- Gives loose leads a tie-down point in a drone's equipment bay, within reach through the hatch.
- Sizes in mm from the centreline, outward to the left.
- It rests on a plywood rail 3 thick that stands upright at 49 and runs fore and aft. A tab on the rail, 8 long and 3 high, sticks up to locate it.
- The hatch's edge is about 42 out at this station; the tie should lie inside that.
- A shelf at the same height begins 11 ahead of the tab's middle.
- Ties are up to 3.6 wide and 1.2 thick.
- A hand may pull with 10 N while tying.
- Dry to damp, under a cover. 300 a year.

This is a small flat cantilever. It is laser-cut from 3 mm plywood like the rail it stands on, and varnished.

A window of 3.2 × 8.2 mm drops over the rail's tab and is glued there. From it the tongue reaches in to 7.5 mm from the centreline, with 6 mm corners at the free end where hands pass. It is 15.5 mm wide, so its front edge stays about 3 mm behind the shelf.

The tie goes through a slot of 7 × 2.2 mm, 35 mm out, and round through a matching notch in the edge.

The weakest place is beside the window, where 15.5 - 8.2 = 7.3 mm of wood is left. A pull of 10 N on a lever of about 12.4 mm gives 124 / (7.3 × 3² / 6) = 11 MPa, which plywood carries.

The model, in build123d:

```python
"""Tongue. Reaches into the bay from the left rail."""

from build123d import *

PLY = 3
PLAY = 0.2
RAIL_X = 49
RAIL_TAB = (-190.5, 10)
TONGUE_WIDE = 15.5


def between(xs, ys, r=0):
    """A rectangle from its limits, added to no sketch."""
    face = Face.make_rect(abs(xs[1] - xs[0]), abs(ys[1] - ys[0])).translate((sum(xs) / 2, sum(ys) / 2))
    return face.fillet_2d(r, face.vertices()) if r else face


with BuildPart() as piece:
    with BuildSketch() as outline:
        add(between((7.5, RAIL_X + 7), (-TONGUE_WIDE / 2, TONGUE_WIDE / 2)))
        fillet(outline.vertices().group_by(Axis.X)[0], 6)
        with Locations((RAIL_X, 0)):
            Rectangle(PLY + PLAY, RAIL_TAB[1] - 2 + PLAY, mode=Mode.SUBTRACT)
        with Locations((35, 0), (35, TONGUE_WIDE / 2)):
            SlotOverall(7, 2.2, mode=Mode.SUBTRACT)
    extrude(amount=PLY)

result = piece.part
```
